- Closes a small plastic box round the foot of a signal lamp's pole, on an outdoor cart.
- Datum: the pole's axis at the underside of the steel plate that holds the pole.
- The plate covers at least 20 mm round the axis and is screwed down last.
- Box: 52 mm square outside, 46 mm inside, with its rim 9 mm below the datum.
- The pole's 17 mm thread ends 9 mm below the datum. Its nut, 24 mm across flats and 6 mm high, sits against the plate.
- A 5 mm lead runs down through the middle, unbroken.
- Carries no load; sees rain and sun.
- 20 a year.

The lid fills the 9 mm between box and plate, and the plate already holds it down. It therefore needs no screws, only something to stop it sliding: a spigot 4 mm deep and 45.6 mm square, with 0.2 mm of play a side in the box.

Inside, a 41 mm square hollow leaves room for nut and thread under a 2 mm roof. The nut stands against the plate, so the roof needs a hole. It is 30 mm across, which clears the nut's 27.7 mm corners, and the plate covers it with 5 mm to spare all round. That sheds rain but does not seal, which is acceptable because the lead has no joint in here.

Twenty a year do not pay for a mould, so it is printed in PA12 powder, which also forms the hollow and the spigot without supports.

CAD program (CadQuery, mm):

```python
"""Junction lid. The origin lies on the pole's axis at the box's rim, 9 mm below the plate's underside; z points up."""

import cadquery as cq

BOX_WALL = 3
JUNCTION_BOX = 52
JUNCTION_LID = 9

inside = JUNCTION_BOX - 2 * BOX_WALL

lid = (
    cq.Workplane("XY")
    .box(JUNCTION_BOX, JUNCTION_BOX, JUNCTION_LID, centered=(True, True, False))
    .edges("|Z")
    .fillet(3)
    .faces("<Z")
    .edges()
    .chamfer(0.7)
)

# the spigot, which lies in the box
spigot = cq.Workplane("XY").rect(inside - 0.4, inside - 0.4).extrude(-4)
cavity = (
    cq.Workplane("XY")
    .workplane(offset=-4)
    .rect(inside - 5, inside - 5)
    .extrude(4 + JUNCTION_LID - 2)
)
lid = lid.union(spigot).cut(cavity)

# clears the pole's nut
nut_hole = cq.Workplane("XY").workplane(offset=JUNCTION_LID).circle(30 / 2).extrude(-2)
lid = lid.cut(nut_hole)

result = lid
```
